The lid lock of a delivery robot is a claw turned by a servo. This part hangs both from a 4 mm aluminium frame. Datum: the claw's axis, where it meets the part's front face.

- The frame's underside is 31 mm above. It has two M3 threads, 12 mm behind the face and 18 mm to each side.
- A standard servo comes from behind, output forward: case 20 x 40.4 mm, from 10.1 mm above to 30.3 mm below the axis. Its M3 screws sit 5 mm to each side, 14.65 mm above and 34.85 mm below.
- Two M3 posts stand on the face, 18 mm to each side and 12 mm below. They carry the shaft's front bearing, 21.5 mm ahead.
- Prying pulls the claw up with 340 N; 250 N of that comes through the posts.
- Damp air. 150 a year.

The pull is upward, so it presses the flange against the frame at the bend. But it acts ahead of the face and also bends the upright leg, and that sets the material.

It tips the flange too, about the end of the bend, 6 mm behind the face. 250 N x 27.5 mm and about 1 N m from the servo's share make 7.9 N m, and the two frame screws hold it at a lever of only 6 mm. That is 1.3 kN, or 660 N each: 130 MPa in an M3 screw, and about 30 MPa of shear in 3 mm of aluminium thread. Both bear it.

The posts bring 250 N x 23 mm = 5.75 N m into the leg. Beside the servo's opening and through the post holes, 24.7 mm of width is left. At 3 mm thick that is 37 mm3, or 155 MPa, and the servo's share adds about a tenth. Stainless 304 yields at about 210 MPa; 5052 aluminium, at about 190, would leave less in hand.

The part is cut from sheet and folded once: a flange of 19 mm and a leg of 72 mm, both 52 mm wide. The opening of 20.5 x 40.9 mm lets the servo's case through from behind. Its four M3 threads are cut straight into the 3 mm steel, so no nuts are needed where fingers can't reach.

The part in CadQuery (millimetres):

```python
"""Latch bracket. Hangs from the rim frame: z points down, x to the rear. The origin is on the frame's underside, in the plane of the front face, 31 mm above the claw's axis."""

import cadquery as cq

WALL = 3
BAND_TOP = 598
SHEET = 3
RIM_T = 4
RIM_Z = BAND_TOP - WALL - RIM_T
LATCH_Y = -54
LATCH_Z = 560
LATCH_X = 283
LATCH_W = 52
LATCH_SCREW = 18
LATCH_POST_DROP = 12
SERVO_HOLES = [(u, v) for u in (-34.85, 14.65) for v in (-5, 5)]  # standard servo, 49.5 x 10
BRACKET_FLANGE = 19
BRACKET_SCREW = (20, 12)
CLEARANCE = {3: 3.4, 4: 4.5, 5: 5.5, 6: 6.6, 8: 9}
SIDES = (-1, 1)


def angle_section(foot, leg, t):
    """A right-angle bend with its heel at the origin and an inside radius of one thickness."""
    return (
        cq.Workplane("XZ")
        .moveTo(2 * t, 0)
        .lineTo(foot, 0)
        .lineTo(foot, t)
        .lineTo(2 * t, t)
        .tangentArcPoint((t, 2 * t), relative=False)
        .lineTo(t, leg)
        .lineTo(0, leg)
        .lineTo(0, 2 * t)
        .tangentArcPoint((2 * t, 0), relative=False)
        .close()
    )


LATCH_SCREWS = [(LATCH_X + BRACKET_SCREW[1], LATCH_Y + j * LATCH_SCREW) for j in SIDES]

drop = RIM_Z - LATCH_Z
bracket = angle_section(BRACKET_FLANGE, drop + 41, SHEET).extrude(LATCH_W / 2, both=True)

screws = (
    cq.Workplane("XY")
    .pushPoints([(x - LATCH_X, y - LATCH_Y) for x, y in LATCH_SCREWS])
    .circle(CLEARANCE[3] / 2)
    .extrude(SHEET)
)
# the servo's case
case = (
    cq.Workplane("YZ")
    .center(0, drop + 10.1)
    .rect(20.5, 40.9)
    .extrude(SHEET)
    .edges("|X")
    .fillet(0.5)
)
# tapped M3
servo_holes = (
    cq.Workplane("YZ")
    .pushPoints([(v, drop - u) for u, v in SERVO_HOLES])
    .circle(1.5)
    .extrude(SHEET)
)
posts = (
    cq.Workplane("YZ")
    .pushPoints([(j * LATCH_SCREW, drop + LATCH_POST_DROP) for j in SIDES])
    .circle(CLEARANCE[3] / 2)
    .extrude(SHEET)
)

result = bracket.cut(screws).cut(case).cut(servo_holes).cut(posts)
```
